Please design the rear cover of the electronics pack on a walking-assist frame. The wearer leans it against chairs and walks in rain with it. We need 120 a year.

Datum: middle of the base's rim, x across, y up, z to the rear.

- The base's rim is 186 x 100 with 24 mm corners. A lip stands 2 mm above it, 1.9 mm inside the outline.
- M3 x 8 screws come rearward through base bosses that end at z = -6, at (±78, ±36) and (0, ±42). Their tips reach z = -2.
- A 25 x 10 tube slides in at each end, centred on y = 0, z = 0.
- The power key is 12 mm across, on the axis. Its top is at z = 32.3 and it travels 2.5 mm. A chair back mustn't press it, and water mustn't enter round it.
- Clamp screws at (±72, ±9) have their heads at z = 21.5. A hex key must reach them with the cover on.

The cover needs a curved shell, long bosses and a sunk key, and 120 a year won't repay a mould. I have it sintered in PA12, with a 1.6 mm skin, and painted.

The back is crowned, and its curve would peak at z = 35 on the axis. A dish takes that peak away and leaves a rim at z = 34.5. The dish's floor lies 2.2 mm under this rim, level with the key's top, so that a flat chair back bears on the rim. The floor is 2 mm thick and has a 22 mm opening. That leaves a ledge round it to bond a 30 mm rubber skin, through which the key is pressed.

Six 7.6 mm bosses run down from the roof to z = -6, where they meet the base's bosses. Each has a 4 mm hole, 6 deep, for an M3 heat-set insert, since this cover comes off for service.

Four 8 mm holes, square to the crown, lead the hex key to the clamps and take blind rubber grommets. Each end has a 26 mm wide notch for its tube.

CAD program (build123d, mm):

```python
"""Pack cover."""

import functools
import math
from build123d import *

RIGHT, LEFT = SIDES = (1, -1)
AXIS = [(0, 0)]
WALL, SKIN = 2, 1.6  # of sintered pieces that carry load, and of covers
INSERT_D = 4
INSERT_HOLE = 6
BOSS_D = 7.6
SPACER_H = 5
BOARD_T = 1.6
TUBE_H = 25
TUBE_T = 10
PACK_W, PACK_H, PACK_Z, PACK_CORNER, PACK_EDGE, PACK_CROWN = 186, 100, (-10, 35), 24, (5, 13), 330
PACK_SCREWS = [(x, s * y) for x, y in ((-78, 36), (0, 42), (78, 36)) for s in (-1, 1)]
SLIDE_PLAY = 0.15  # a side, for drawn tube with its hard coat
GUIDE_Z = TUBE_T / 2 + SLIDE_PLAY
CROSS_L = 176
CAP_T = 2.5
CLAMP_X = 72
CLAMP_Y = 9
PLUG_HOLE = 8
MAIN_Z = GUIDE_Z + CAP_T + SPACER_H
KEY_H = 18
DISH_D, DISH_Z = (31, 38), MAIN_Z + BOARD_T + KEY_H  # it lies sunk, so that a chair's back doesn't press it
MEMBRANE_FREE_D = 22


def rounded(width, height, corner, at=(0, 0, 0)):
    with BuildSketch() as sketch:
        RectangleRounded(width, height, corner)
    return Pos(at) * sketch.sketch


def posts(points, d, z0, z1, mode=Mode.ADD):
    with Locations(*[(x, y, (z0 + z1) / 2) for x, y in points]):
        Cylinder(d / 2, abs(z1 - z0), mode=mode)


def holes(points, d, z0, z1):
    posts(points, d, z0, z1, Mode.SUBTRACT)


def block(xs, ys, zs, mode=Mode.ADD):
    with Locations(tuple(sum(span) / 2 for span in (xs, ys, zs))):
        Box(*(abs(b - a) for a, b in (xs, ys, zs)), mode=mode)


def pocket(xs, ys, zs):
    block(xs, ys, zs, Mode.SUBTRACT)


def about(middle, size):
    return middle - size / 2, middle + size / 2


def dome(top, crown, y=0):
    with BuildPart() as ball:
        with Locations((0, y, top - crown)):
            Sphere(crown, rotation=(90, 0, 0))
    return ball.part


@functools.cache
def pebble(width, height, corner, zs, edges, crown, inset=0, y=0):
    """A rounded case with a crowned face and blended edges; with inset, the room that far inside it."""
    with BuildPart() as case:
        extrude(rounded(width - 2 * inset, height - 2 * inset, corner - inset, (0, y, zs[0] + inset)), zs[1] - zs[0] + 1)
        add(dome(zs[1] - inset, crown - inset, y), mode=Mode.INTERSECT)
        fillet(case.faces().filter_by(GeomType.SPHERE).edges(), edges[1] - inset)
        if edges[0]:
            fillet(case.faces().sort_by(Axis.Z)[0].edges(), edges[0] - inset)
    return case.part


CLAMPS = [(CLAMP_X, s * CLAMP_Y) for s in (-1, 1)]


def pack_body(inset=0):
    return pebble(PACK_W, PACK_H, PACK_CORNER, PACK_Z, PACK_EDGE, PACK_CROWN, inset)


def tube_mouths():
    for s in (-1, 1):
        pocket((s * CROSS_L / 2, s * PACK_W), about(0, TUBE_H + 1), about(0, TUBE_T + 1))


def on_crown(x, y):
    """A place on the pack's crowned face, square to it."""
    out = Vector(x, y, math.sqrt(PACK_CROWN**2 - x**2 - y**2))
    return Plane(out + (0, 0, PACK_Z[1] - PACK_CROWN), z_dir=out).location


PLUGS = [on_crown(k * x, y) for k in SIDES for x, y in CLAMPS]


def key_dish(more):
    with Locations((0, 0, (DISH_Z - more + PACK_Z[1]) / 2)):
        Cone(DISH_D[0] / 2 + more / 2, DISH_D[1] / 2 + 1.4 * more, PACK_Z[1] - DISH_Z + more, mode=Mode.SUBTRACT)


foot = PACK_Z[0] + 2 * WALL
with BuildPart() as room:
    add(pack_body(SKIN))
    posts(PACK_SCREWS, BOSS_D, -1, PACK_Z[1], Mode.SUBTRACT)
    key_dish(WALL)
with BuildPart() as cover:
    add(pack_body())
    add(room.part, mode=Mode.SUBTRACT)
    split(bisect_by=Plane.XY)
    posts(PACK_SCREWS, BOSS_D, foot, 0)
    holes(PACK_SCREWS, INSERT_D, foot, foot + INSERT_HOLE)
    key_dish(0)
    holes(AXIS, MEMBRANE_FREE_D, 0, PACK_Z[1])
    with Locations(*PLUGS):
        holes(AXIS, PLUG_HOLE, -WALL, WALL)
    tube_mouths()

result = cover.part
```
